A covered linear base needs a cover along each flank to keep dust from its rails and screw. Heights here are below the base's top face, widths from its centre line. The cover fits between two end plates 598 mm apart, each with a 4.5 mm hole 66 out and 4.5 down; it rests on end blocks whose tops are 9 down and reach 54 out, and laps the body, whose flank is 71.8 out and top 43.5 down. A moving slider passes inside: 45 out above 6 down, 38 out from 6 to 10 down, 48 out just below. Sensor rails sit on the outer face, 75 out and 20 down, with M3 screws 98, 208, 327, 437, 449 and 559 from the front. On the opposite flank a grease nozzle needs a 7 mm way in, 192 from the front and 14.5 down. One part should serve both flanks, 240 a year.

The cover is one constant section, 598 mm long, and 240 a year use 144 m of it, so it is extruded in 6063-T6. Only the ends and holes are machined.

The top lip stops 46 mm from the centre line. From it a ledge 2 mm thick reaches in to 39 mm, between the slider's web and its flank. That leaves 1 mm on every side and makes a labyrinth instead of an open slot. The ledge's underside, 9 mm down, rests on the end blocks.

The wall is 3 mm thick, with 0.2 mm play to the body, and laps it by 1.5 mm. From 9 to 23 mm down it is 5 mm thick, which gives the M3 screws 5 mm of thread. A port in the section, 66 out, is tapped M4 at both ends. A pocket under the lip leaves a 3 mm skin and saves metal.

Turned end for end, the same cover fits the other flank and brings its 7 mm grease hole to 192 mm from the front.

One part for both flanks has holes that would let dust in: the 7 mm hole on each flank, and the six M3 threads on the grease flank, where no sensor rails sit. So each base takes six M3 x 5 set screws in the idle threads, with thread lock, as they have nothing to tighten against, and two soft push-in plugs for a 7 mm hole, with a shank 5 mm long and a head 9 mm across. On the grease flank the plug goes in from outside, and is pulled out for greasing. On the sensor flank the middle rail lies over part of the hole, so the plug goes in from inside, before the cover is fitted, and ends flush with the outer face.

The model, in CadQuery:

```python
"""X side cover, as it sits on the sensors' flank. z = 0 is the base's top face; y = 0 lies 8 mm ahead of the cover's front end, from which the brief counts."""

import cadquery as cq

PITCH = {2.5: 0.45, 3: 0.5, 4: 0.7, 5: 0.8, 6: 1.0}
WIDTH, WALL, CORNER, END = 150, 3, 4, 606
TOP_PORT, RAILS, SENSOR_Z = 66, (161, 390, 512), -20
END_PLATE = 8
DECK = -45  # the side covers' lower edge
LIP_X, LIP_Z, LEDGE_X, LEDGE_Z = 46, -9, 39, -7  # the side cover's lip and its labyrinth ledge
TOP_PORT_Z, TOP_PORT_THREAD = -4.5, 9.5
GREASE_PORT_Y = 200
GREASE_PORT_D = 7
GREASE_Z = -14.5
SENSOR_RAIL_L = 120
SENSOR_RAIL_END = 5
SENSOR_RIB_T, SENSOR_RIB_W = 5, 6  # the wall behind the sensor rails


def both(x):
    return (-x, x)


def sensor_rail_screws(centres, length):
    return [c + y for c in centres for y in both(length / 2 - SENSOR_RAIL_END)]


def side_cover_section():
    """The extrusion: a wall, a lip with a screw port, and the ledge under the slot."""
    out = WIDTH / 2
    rib_z = SENSOR_Z - SENSOR_RIB_W / 2
    return [
        (out, DECK), (out, -CORNER), (out - CORNER, 0), (LIP_X, 0), (LIP_X, LEDGE_Z), (LEDGE_X, LEDGE_Z),
        (LEDGE_X, LIP_Z), (LIP_X + 2, LIP_Z), (LIP_X + 2, -3), (TOP_PORT - 3.2, -3), (TOP_PORT - 3.2, LIP_Z),
        (out - SENSOR_RIB_T, LIP_Z), (out - SENSOR_RIB_T, rib_z), (out - WALL, rib_z), (out - WALL, DECK),
    ]


front = cq.Workplane("XZ", origin=(0, END_PLATE, 0))
back = cq.Workplane("XZ", origin=(0, END, 0))
flank = cq.Workplane("YZ", origin=(WIDTH / 2, 0, 0))

cover = (
    front.polyline(side_cover_section()).close()
    .extrude(-(END - END_PLATE))
    .edges("|Y").fillet(0.5)
)

# The screw port, threaded from both ends
cover = (
    cover.copyWorkplane(front)
    .center(TOP_PORT, TOP_PORT_Z).circle((4 - PITCH[4]) / 2).cutThruAll()
    .copyWorkplane(front)
    .center(TOP_PORT, TOP_PORT_Z).circle(4 / 2).cutBlind(-TOP_PORT_THREAD)
    .copyWorkplane(back)
    .center(TOP_PORT, TOP_PORT_Z).circle(4 / 2).cutBlind(TOP_PORT_THREAD)
)

# plugged on both flanks: from inside on the sensors'
cover = (
    cover.copyWorkplane(flank)
    .pushPoints([(END_PLATE + END - GREASE_PORT_Y, GREASE_Z)])
    .circle(GREASE_PORT_D / 2).cutBlind(-(SENSOR_RIB_T + 1))
)

# On the nipples' side these threads are shut with M3 x 5 set screws
cover = (
    cover.copyWorkplane(flank)
    .pushPoints([(y, SENSOR_Z) for y in sensor_rail_screws(RAILS, SENSOR_RAIL_L)])
    .circle(3 / 2).cutBlind(-SENSOR_RIB_T)
)

result = cover
```
